- Forms the outer wall of an air duct in a robot's side bay: air enters through a filter, passes a plasma cell and leaves by a fan. 20 m³/h.
- Heights are from the fan's axis; the back wall is a flat steel tray, 112 mm wide between its sides.
- Tray: M3 threads at −65 and +155 mm, 35 mm either side of the middle. Cable grommets limit the height to −81 and +175 mm.
- The plasma cell stands on the tray at +44 mm and is 46 mm deep. It carries high voltage: no finger may reach it with the filter out.
- Fan (80 mm, holes 71.5 mm apart) and filter frame sit on a flat face 57.5 mm out from the tray. They are fixed from outside with M3 screws, which also hold a wire finger guard over the fan.
- Filter: 94 × 84 mm, centred at +91 mm.
- Foam 3 mm thick lines the tray's sides.
- 300 a year, in disinfectant vapour.

The tray already gives a back and two sides, so this part only has to add a front, a top and a bottom. One strip of 1.52 mm galvanised sheet, bent four times into a hat, does that. Its 18 mm feet land on the tray's threads.

The strip is 108 mm wide. That leaves 2 mm to each side of the tray, so its edges sink 1 mm into the 3 mm foam and seal without a weld.

The fan blows out through a 76 mm hole. Here the fan's wire guard keeps fingers from reaching past the blades to the plasma cell, so it must be fitted. Behind the filter, one large opening would let a hand reach the plasma cell. Eleven upright slots of 5 × 68 mm stop a finger and still pass about 3,700 mm², so 20 m³/h moves at only 1.5 m/s.

Screws from outside need threads in thin sheet. Four 4.2 mm holes round the fan take pressed-in M3 nuts, which also hold the filter frame.

The model, in CadQuery:

```python
"""Air box.

z is the height above the ground, with the fan's axis at 483. x (u) runs outward from the robot's axis, with the tray's face at 101.52; y (v) runs across the tray from its middle.
"""

import cadquery as cq

BRACKET_SHEET = 1.52
CLINCH_HOLE = 4.2
TRAY_BACK_U = 100
TRAY_FACE_U = TRAY_BACK_U + BRACKET_SHEET
AIR_Z0, AIR_Z1, AIR_U, AIR_W, AIR_FOOT, AIR_SCREW_V = 430, 626, 159, 108, 18, 35
FAN_Z = 483
FAN_PITCH = 71.5
FAN_HOLE = 76
FILTER_Z = 574
INLET_SLOTS, INLET_SLOT_PITCH, INLET_SLOT = 11, 7.5, (5, 68)  # no finger passes to the plasma cell
CLEAR = {3: 3.4, 4: 4.5, 5: 5.5, 6: 6.6, 10: 11}

HALF = BRACKET_SHEET / 2
AIR_OUTLINE = [
    (TRAY_FACE_U, AIR_Z0 - AIR_FOOT),
    (TRAY_FACE_U, AIR_Z0 + HALF),
    (AIR_U - BRACKET_SHEET, AIR_Z0 + HALF),
    (AIR_U - BRACKET_SHEET, AIR_Z1 - HALF),
    (TRAY_FACE_U, AIR_Z1 - HALF),
    (TRAY_FACE_U, AIR_Z1 + AIR_FOOT),
    (TRAY_FACE_U + BRACKET_SHEET, AIR_Z1 + AIR_FOOT),
    (TRAY_FACE_U + BRACKET_SHEET, AIR_Z1 + HALF),
    (AIR_U, AIR_Z1 + HALF),
    (AIR_U, AIR_Z0 - HALF),
    (TRAY_FACE_U + BRACKET_SHEET, AIR_Z0 - HALF),
    (TRAY_FACE_U + BRACKET_SHEET, AIR_Z0 - AIR_FOOT),
]
AIR_SCREWS = [(side * AIR_SCREW_V, z) for side in (-1, 1) for z in (AIR_Z0 - AIR_FOOT + 6, AIR_Z1 + AIR_FOOT - 6)]
FAN_SCREWS = [(side * FAN_PITCH / 2, FAN_Z + up * FAN_PITCH / 2) for side in (-1, 1) for up in (-1, 1)]
AIR_HOLES = [(AIR_SCREWS, TRAY_FACE_U + BRACKET_SHEET, CLEAR[3]), ([(0, FAN_Z)], AIR_U, FAN_HOLE), (FAN_SCREWS, AIR_U, CLINCH_HOLE)]
AIR_INLETS = [((k - (INLET_SLOTS - 1) / 2) * INLET_SLOT_PITCH, FILTER_Z) for k in range(INLET_SLOTS)]


def upright(u):
    """An upright face at u, with places (v, z)."""
    return cq.Workplane("YZ", origin=(u, 0, 0))


def make_air_box():
    """With the tray it forms the duct from the filter past the plasma cell to the fan."""
    # The sheet is bent at an inner radius of one thickness.
    inner_corners = cq.selectors.BoxSelector(
        (TRAY_FACE_U + HALF, -AIR_W, AIR_Z0 - AIR_FOOT + 1),
        (AIR_U - HALF, AIR_W, AIR_Z1 + AIR_FOOT - 1),
    )
    box = (
        cq.Workplane("XZ")
        .polyline(AIR_OUTLINE)
        .close()
        .extrude(AIR_W / 2, both=True)
        .edges("|Y")
        .edges(inner_corners)
        .fillet(BRACKET_SHEET)
        .edges("(|Y and (<X or >X)) except (<Z or >Z)")
        .fillet(2 * BRACKET_SHEET)
    )
    for points, u, d in AIR_HOLES:
        box = box.cut(upright(u).pushPoints(points).circle(d / 2).extrude(-BRACKET_SHEET))
    slots = cq.Sketch().push(AIR_INLETS).rect(*INLET_SLOT).reset().vertices().fillet(2)
    return box.cut(upright(AIR_U).placeSketch(slots).extrude(-BRACKET_SHEET))


result = make_air_box()
```
